Inside a hand drill's keyless chuck, three jaws slide on a cone that must neither dent nor wear. This part is that cone. Datum: the chuck's nose face, distances running back.

The cone's half angle is 20°, and its surface would be 11 mm across at the nose face. The jaws bear on it down to 20.6 mm. They fit it fully when closed, but touch only along lines when open. Each presses outwards with about 830 N.

Around it goes a shell of die-cast zinc, 16 mm across at the nose and 32.6 mm at 20 mm, with flutes 0.6 mm deep starting there. Behind 21.2 mm the chuck's chamber is 26.4 mm wide. The chuck is greased but sees dust. We build 20,000 a year.

Line contact at 830 N a jaw would score the zinc, so the face has to be hard steel, and thin enough to leave zinc around it. I take a radial wall of 1.2 mm, which leaves about 1.3 mm of zinc just behind the nose's rounded edge.

Turning a thin cone from bar wastes most of the metal. I cold form it in C10C: upset, extruded as a thick cone, annealed, thinned in two blows and pierced. Then it is case-hardened. The anneal between blows makes this the least certain process in the chuck, and it isn't costed.

The cone opens to 26.4 mm and is 21.2 mm long, just past the jaws' last contact. The mouth is a short straight hole, 11.8 mm wide, where piercing ends. Outside, the wall stops growing at 28 mm, so the last 1.1 mm is a rim, straight on the outside, that thins from 1.2 mm to 0.8 mm at its end. The shell is cast round the liner, and the zinc closes round that rim.

CAD program (CadQuery, mm):

```python
"""Cone liner."""

import cadquery as cq
from math import radians, tan

CONE, MOUTH_R, CHAMBER_R, LINER_T, LINER_EASE = 20, 5.5, 13.2, 1.2, 0.4
TAPER = tan(radians(CONE))
CONE_L = (CHAMBER_R - MOUTH_R) / TAPER
LINER_R = CHAMBER_R + LINER_T - LINER_EASE
LINER = [(MOUTH_R + LINER_T, 0), (LINER_R, CONE_L - LINER_EASE / TAPER), (LINER_R, CONE_L), (CHAMBER_R, CONE_L)]
LINER_MOUTH = [(MOUTH_R + LINER_EASE, LINER_EASE / TAPER), (MOUTH_R + LINER_EASE, 0)]

liner = (
    cq.Workplane("XZ")
    .polyline(LINER + LINER_MOUTH)
    .close()
    .revolve(360, (0, 0), (0, 1))
)

result = liner
```
